- Holds a teaching screen's back plate on a round arm, together with a matching cap on the arm's far side. Slackened, the pair must let the screen lean; tightened, it must stay.
- Datum: the arm's axis.
- Arm: painted steel tube, 40 mm outside.
- Back plate: 6 mm thick, its face 25 mm from the axis, with two countersunk M6 × 16 screws 54 mm apart, centred on the axis.
- Cap: reaches to 0.5 mm short of the axis plane; two M6 × 35 screws on the same centres stand 10.5 mm out of its face.
- Two such places share the load: 100 N pushed down on the screen plus its 44 N weight, about 4 N m in all round the tube.
- 300 a year.

Screws arrive from both sides on the same centres, so one M6 thread can serve both. I tap it right through the 24.5 mm height: the plate's screws enter 10 mm, the cap's 9.5 mm, and 5 mm stay free between their tips. The plate therefore remains fixed when the cap is slackened to set the lean.

The block is milled from 6061, 68 mm long and 16 mm wide. Its half bore matches the tube at 40 mm and stops 0.5 mm short of the axis plane. With the cap doing the same, a 1 mm gap remains, and the screws grip the tube before the halves can meet.

Each place has to hold about 2 N m, which is 100 N of friction at the tube's surface, little for two M6 screws. There are 5 mm of metal behind the bore and 4 mm between bore and thread. The block stays bare, as 6061 needs no coating indoors.

CAD program (OpenSCAD, mm):

```openscad
// Clamp saddle.

$fn = 96;

SIDES = [1, -1];  // right, left
CLAMP_W = 16;
CLAMP_H = 24.5;
CLAMP_GAP = 1;
CLAMP_SPAN = 54;
ARM_D = 40;

d = 6;
half = CLAMP_SPAN / 2 + 7;
top = CLAMP_GAP / 2 + CLAMP_H;
eps = 0.4;

// A polygon with rounded corners, each (x, y, radius).
module figure(corners) {
    middle = (CLAMP_GAP / 2 + top) / 2;
    hull()
        for (c = corners)
            translate([c.x - sign(c.x) * c[2], c.y + sign(middle - c.y) * c[2]])
                circle(c[2]);
}

difference() {
    linear_extrude(CLAMP_W, center = true)
        difference() {
            figure([
                [-half, CLAMP_GAP / 2, 1],
                [half, CLAMP_GAP / 2, 1],
                [half, top, 1.5],
                [-half, top, 1.5]
            ]);
            circle(d = ARM_D, $fn = 192);
        }

    for (s = SIDES)
        translate([s * CLAMP_SPAN / 2, top + eps, 0])
            rotate([90, 0, 0])
                cylinder(d = d, h = CLAMP_H + 2 * eps);
}
```
